The switchgear of a control cabinet, about 15 kg, hangs on one removable plate at the back. Heights are from the floor, widths from the centreline. Four M8 studs at ±215, heights 290 and 1,610, carry it; the space is 524 wide and 1,580 high.

Three 400 mm top-hat rails sit at 600, 1,220 and 1,480, fixed at ±190. Units with one fixing above and one below their middle: filter (−180, 920, ±93), servo drive (−70, 920, ±103), resistor (40, 920, ±103), battery (−130, 420, ±73). A circuit board at (150, 920) has M3 spacers at ±45 and ±35. An earth stud, M6, goes at (200, 480). The plate must earth what is bolted to it, and every unit must come off from the front. We build 12 cabinets a year.

Everything here is a hole pattern in one flat sheet, so the laser makes the whole piece. I choose galvanised sheet and leave it unpainted: paint would insulate the units' feet, while zinc earths them through their fixings and keeps rust away.

The plate is 480 mm wide and runs from 260 to 1,640 high. That puts 25 to 30 mm of sheet outside the four carrying studs, holds the 400 mm rails with room at their ends, and leaves 22 mm on each side of the space.

At 2.5 mm it is thick enough for pressed-in studs. The rails and units get fourteen of these in 4 mm holes, so they unscrew from the front and nobody has to reach a nut behind. The board's four spacers press into 4.2 mm holes and the earth stud into a 6 mm one. The carrying holes are 9 mm, loose on M8, so the loaded plate goes over all four studs without a struggle.

CAD program (CadQuery, mm):

```python
"""Backplate."""

import cadquery as cq

CLEAR = {3: 3.4, 4: 4.5, 5: 5.5, 6: 6.6, 8: 9, 10: 11, 12: 13.5, 16: 17.5}
BACKPLATE_WIDTH, BACKPLATE_Z, BACKPLATE = 480, (260, 1640), 2.5
BACKPLATE_STUDS = [(x, z) for x in (-215, 215) for z in (BACKPLATE_Z[0] + 30, BACKPLATE_Z[1] - 30)]
DIN_RAIL_Z = (1480, 1220, 600)
DIN_RAIL_STUDS = (-190, 190)
PLATE_UNITS = {  # x, z, width, height, depth
    "Line filter": (-180, 920, 50, 170, 70),
    "Servo drive": (-70, 920, 100, 190, 180),
    "Brake resistor": (40, 920, 40, 190, 60),
    "Battery": (-130, 420, 150, 130, 100),
}
UNIT_TAB = 8  # their studs lie so far beyond the case
BOARD_AT = (150, 920)
BOARD_HOLES = [(x, y) for x in (-45, 45) for y in (-35, 35)]
EARTH_AT = (200, 480)

DIN_RAIL_HOLES = [(x, z) for z in DIN_RAIL_Z for x in DIN_RAIL_STUDS]
UNIT_HOLES = [(x, z + s * (height / 2 + UNIT_TAB)) for x, z, _, height, _ in PLATE_UNITS.values() for s in (-1, 1)]
STANDOFF_HOLES = [(BOARD_AT[0] + x, BOARD_AT[1] + y) for x, y in BOARD_HOLES]


def holes(points, d):
    """Cylinders through the plate."""
    return cq.Workplane("XY").pushPoints(points).circle(d / 2).extrude(-BACKPLATE)


def make_backplate():
    return (
        cq.Workplane("XY")
        .center(0, sum(BACKPLATE_Z) / 2)
        .rect(BACKPLATE_WIDTH, BACKPLATE_Z[1] - BACKPLATE_Z[0])
        .extrude(-BACKPLATE)
        .edges("|Z")
        .fillet(5)
        .cut(holes(BACKPLATE_STUDS, CLEAR[8]))
        .cut(holes(DIN_RAIL_HOLES + UNIT_HOLES, 4))
        .cut(holes(STANDOFF_HOLES, 4.2))
        .cut(holes([EARTH_AT], 6))
    )


result = make_backplate()
```
